Two sealed 6004 ball bearings (20 × 42 × 12 mm) carry a vehicle's wheel axle side by side in one housing. A ring is needed to keep their outer rings apart.

- Housing bore: 42 H7. At its inner end a shoulder with a 36 mm opening supports the first outer ring; a circlip with 0.1 mm of play retains the second.
- The inner rings are clamped hard on the axle over a spacer 5.00 mm long and 26 mm in outside diameter, which turns with the axle.
- The clamped bearings must not be forced into preload.
- Side force from the wheel: up to 540 N along the axle.
- The ring slips in by hand during assembly and stands still in service.
- 400 pieces a year.

Length is the size that matters. The inner rings are fixed 5.00 mm apart, so a longer outer ring would wedge the outer rings outward and preload the balls. This one is 4.95 mm long, which leaves a little end play instead.

The outside is 41.9 mm, a loose fit in the 42 mm bore. The 36 mm opening matches the housing's shoulder, so both faces of the bearing's outer ring are supported over the same width. It also leaves 5 mm all round to the turning inner spacer.

The section is π/4 × (41.9² − 36²) = 361 mm², so 540 N gives 1.5 MPa. Strength decides nothing, and a free-cutting steel that turns cleanly is the right choice.

It is turned and bored from tube with both faces cut, because the length must hold to hundredths. It is then tumbled and blackened.

The part in build123d (millimetres):

```python
"""Outer spacer."""

from build123d import *

BEARING_D = 42
SPACER_W = 5
HOUSE_BORE = 36
BASE = (Align.CENTER, Align.CENTER, Align.MIN)
CUT = Mode.SUBTRACT


def barrel(d, z0, z1, at=(0, 0), mode=Mode.ADD):
    """A cylinder along z."""
    with Locations((*at, min(z0, z1))):
        Cylinder(d / 2, abs(z1 - z0), align=BASE, mode=mode)


outer = BEARING_D - 0.1
bore = HOUSE_BORE
length = SPACER_W - 0.05

with BuildPart() as piece:
    barrel(outer, 0, length)
    barrel(bore, 0, length, mode=CUT)

result = piece.part
```
